On our foot-driven lounger, a cross bar for the feet sits in a saddle cut into the end of a steel arm. One M8 × 50 bolt passes through the bar and down the arm's axis to keep it there. The arm is a tube with a 19.4 mm bore, too thin to hold a thread along its axis. Give the bolt something to screw into.

From the bottom of the saddle, the bolt reaches 23 mm into the arm. Your part must leave the first 2.5 mm free for a weld bead. The feet push with up to 400 N, mostly into the saddle. The chair stands outdoors. 10,000 pieces a year.

A steel ring welded inside the tube gives the bolt a full thread and stays put when the bar is taken off. Its outside is the arm's bore, 19.4 mm.

The length is 8.5 mm, just over one bolt diameter, which is ample here, as the saddle takes most of the push. Sitting 2.5 mm below the saddle, it ends 11 mm down. The bolt's 23 mm passes right through it, and every turn is engaged.

C10C is soft enough to cold-form into a ring and low enough in carbon to weld without hardening. The M8 thread is tapped after welding, because heat and spatter would spoil a finished one, and masked during painting.

CAD program (CadQuery, mm):

```python
"""Arm plug. Its origin lies at its deep end, 11 mm below the bottom of the saddle; z points toward the saddle."""

import cadquery as cq

SMALL = 25.4
HEAVY_WALL = 3  # the arm's wall
PLUG_H = 8.5

ARM_PLUG_D = SMALL - 2 * HEAVY_WALL
outer = ARM_PLUG_D
inner = 8
length = PLUG_H

result = cq.Workplane("XY").circle(outer / 2).circle(inner / 2).extrude(length)
```
